The carriage of a boring machine slides on two fixed rods. Each rod butts against a stop at its front end; this part removes its end play at the rear.
- Rod: 27.95 mm thick, pushed in lengthways from the front. It steps down to 20 mm about 1 mm before the bed's rear plate and ends in a 20 mm hole there.
- The welded bed's length varies a little, so the position is set at assembly, against the plate's flat inner face.
- Along the rod: a rubber bellows ends 16 mm from the plate and may touch the part.
- Around the rod: the deck lies 37 mm below its axis. Tools come from above.
- Load: up to 120 N along the rod, from the carriage's friction.
- Wood dust, some oil.
- Two per machine, 600 a year.

Without a collar the rod could slide back by 1 mm, until its own step met the plate. A plain ring, pushed against the plate and locked there, takes up that play whatever length the welded bed has.

The rod arrives lengthways, so the ring can be closed. It is bored 28 mm, a sliding fit on the rod. One M6 set screw at mid-length locks it, reached from above.

The outside diameter of 44 mm makes the wall 8 mm thick. That gives the set screw more than one diameter of thread and takes an 8 mm long screw without a projecting end. It also leaves 15 mm to the deck.

The length is 16 mm, all that the bellows leaves free.

Turning from bar suits 600 simple rings a year, and free-cutting steel 11SMnPb30 turns and taps quickly; 120 N asks nothing more of it. The ring is blackened against rust.

The model, in CadQuery:

```python
"""Rod collar. z runs along the rod, from the rear plate's inner face at z = 0 toward the front; x points up."""

import cadquery as cq

EDGE_BREAK = 0.5
ROD_D = 28
COLLAR_D = 44
COLLAR_L = 16

bore_d = ROD_D
d = COLLAR_D
length = COLLAR_L
screw = 6

collar = (
    cq.Workplane("XY")
    .circle(d / 2)
    .circle(bore_d / 2)
    .extrude(length)
    .edges("%CIRCLE")
    .chamfer(EDGE_BREAK)
)
screw_hole = cq.Workplane("YZ", origin=(0, 0, length / 2)).circle(screw / 2).extrude(d)

result = collar.cut(screw_hole)
```
